A prosthetic thumb is swung across the palm by hand and must stay where it is put. Design the shaft it swings on, 200 a year. Along its axis x, a fixed eye with a 6 mm bore has friction linings 10 mm in diameter on both faces, so the shaft's shoulder bears at x = -5.7 and a 1.5 mm washer at x = -14.7. The washer must turn with the shaft; behind it come 3.3 mm of disc springs and an M5 lock nut 6.2 mm high, at 550 N. A 3 mm pin, 6 mm off the axis, stands out of the eye to x = -3.3 and must limit the swing to 95 degrees. With the thumb's base below the axis (-z), the pin stands 38 degrees from straight up toward -y at one end of the swing, and 57 degrees toward +y at the other. The thumb's base has a flat back, 12.8 mm wide, lying 3.3 mm below the axis from x = -5 to the shaft's front end. It is held by an M4 x 12 button screw at x = 9 and hooks over the shaft's end at x = 13. A load on the thumb bends the shaft at the eye with 8.7 N m.

Bending sets the material. On a journal of 5.96 mm, 8.7 N m gives about 420 MPa, so I take 420 stainless hardened to 34 HRC, roughly 1,050 MPa in tension. It is turned, milled and hardened, and the journal is then ground to run in the 6 mm bore.

The bending peaks at the corner between journal and collar. Left sharp, it could crack in hardening or under repeated loads: even a radius of 0.1 mm would triple the stress there, to about 1,260 MPa, more than the steel's strength. So the corner has a radius of 0.3 mm, turned before hardening and then ground together with the journal. It can't be much larger, since the flat for the thumb's base leaves the shoulder only 0.32 mm high on that side. I ask the lining's designer for a 0.4 mm chamfer at the front lining's bore, on the collar's side; without it the lining would ride on the radius. The radius still raises the stress at the surface about 2.2 times, to some 920 MPa. That is above the steel's yield of roughly 800, but only in the skin; the section as a whole, at 420, bears the load. Often repeated, the full load can still start a crack there, so a shaft must first be load-cycled at 8.7 N m.

A 14 mm collar bears on the front lining. An arc-shaped track cut through the collar lets the pin travel 95 degrees, so the stop needs no extra piece. At the other end two flats, 5.1 mm apart, key the washer. It slips on the lining instead of on the nut, which therefore keeps its setting.

The front is a 10 mm bar milled flat at 3.3 mm below the axis to seat the thumb's base. From x = 4.9 its top is cut down too, leaving 5.2 mm under the screw head and 6.8 mm of the M4 x 12 in the base.

The part in build123d (millimetres):

```python
"""Thumb spindle. Axis x. The thumb's base sits on its flat, and hooks over its end."""

import math
from build123d import *

CUT = Mode.SUBTRACT
THUMB_SWING = 95
SEAT_TILT = 38  # where the stop pin stands at the start of the swing, from +z toward -y
RUN = 0.04
SCREW_HOLE = 4.3
THUMB_SCREW_Z, THUMB_FOOT = -9, -13  # screw and foot of the thumb's base, measured against x: they lie at x = 9 and 13
COLLAR_X = -5.7
EYE_L = 7
JOURNAL_D = 6
JOURNAL_CORNER_R = 0.3  # at the collar, where the bending peaks; a 0.4 chamfer in the front lining's bore clears it
KEY_L = 1.5
STUD_D = 5
STUD_L = 10.8
PADDLE_D, PADDLE_FLAT, PADDLE_STEP, PADDLE_T, STOP_COLLAR_D = 10, 3.3, 4.9, 5.2, 14
STOP_D = 3
STOP_R = 6
STOP_TRACK_L = 2.6
STOP_TRACK_W = 5.2
STOP_TRACK_R = 6.5
STOP_PLAY = math.degrees(math.acos((STOP_R**2 + STOP_TRACK_R**2 - (STOP_TRACK_W - STOP_D) ** 2 / 4) / (2 * STOP_R * STOP_TRACK_R)))
FRICTION_T = 1
EYE_REAR = COLLAR_X - FRICTION_T - EYE_L
KEY_X = EYE_REAR - FRICTION_T + 0.3


def block(x0, x1, y0, y1, z0, z1, mode=Mode.ADD):
    """A box between those faces, in the part that is being built."""
    with Locations(((x0 + x1) / 2, (y0 + y1) / 2, (z0 + z1) / 2)):
        Box(abs(x1 - x0), abs(y1 - y0), abs(z1 - z0), mode=mode)


def barrel(d, start, end, mode=Mode.ADD, at=Location()):
    """A round boss, or with CUT a hole, between two points."""
    way = Vector(end) - Vector(start)
    add(at * Solid.make_cylinder(d / 2, way.length, Plane(start, z_dir=way)), mode=mode)


stud = KEY_X - KEY_L
with BuildPart() as piece:
    barrel(PADDLE_D, (COLLAR_X, 0, 0), (-THUMB_FOOT, 0, 0))
    barrel(STOP_COLLAR_D, (COLLAR_X, 0, 0), (COLLAR_X + STOP_TRACK_L, 0, 0))
    for d, end, edge in ((JOURNAL_D - RUN, stud, 0.2), (STUD_D, stud - STUD_L, 0.5)):
        barrel(d, (end, 0, 0), (COLLAR_X, 0, 0))
        chamfer(piece.edges().sort_by(Axis.X)[0], edge)
    fillet(piece.edges().filter_by(GeomType.CIRCLE).sort_by_distance((COLLAR_X, 0, JOURNAL_D / 2))[0], JOURNAL_CORNER_R)
    block(COLLAR_X, 30, -9, 9, -9, -PADDLE_FLAT, CUT)
    for s in (-1, 1):  # two flats drive the washer
        block(-30, KEY_X, -9, 9, s * (STUD_D / 2 + 0.05), s * 9, CUT)
    block(PADDLE_STEP, 30, -9, 9, PADDLE_T - PADDLE_FLAT, 9, CUT)
    barrel(SCREW_HOLE, (-THUMB_SCREW_Z, 0, -9), (-THUMB_SCREW_Z, 0, 9), CUT)
    with BuildSketch(Plane.YZ.offset(COLLAR_X)):
        SlotArc(Edge.make_circle(STOP_TRACK_R, start_angle=90 + SEAT_TILT - THUMB_SWING + STOP_PLAY, end_angle=90 + SEAT_TILT - STOP_PLAY), STOP_TRACK_W)
    extrude(amount=STOP_TRACK_L, mode=CUT)

result = piece.part
```
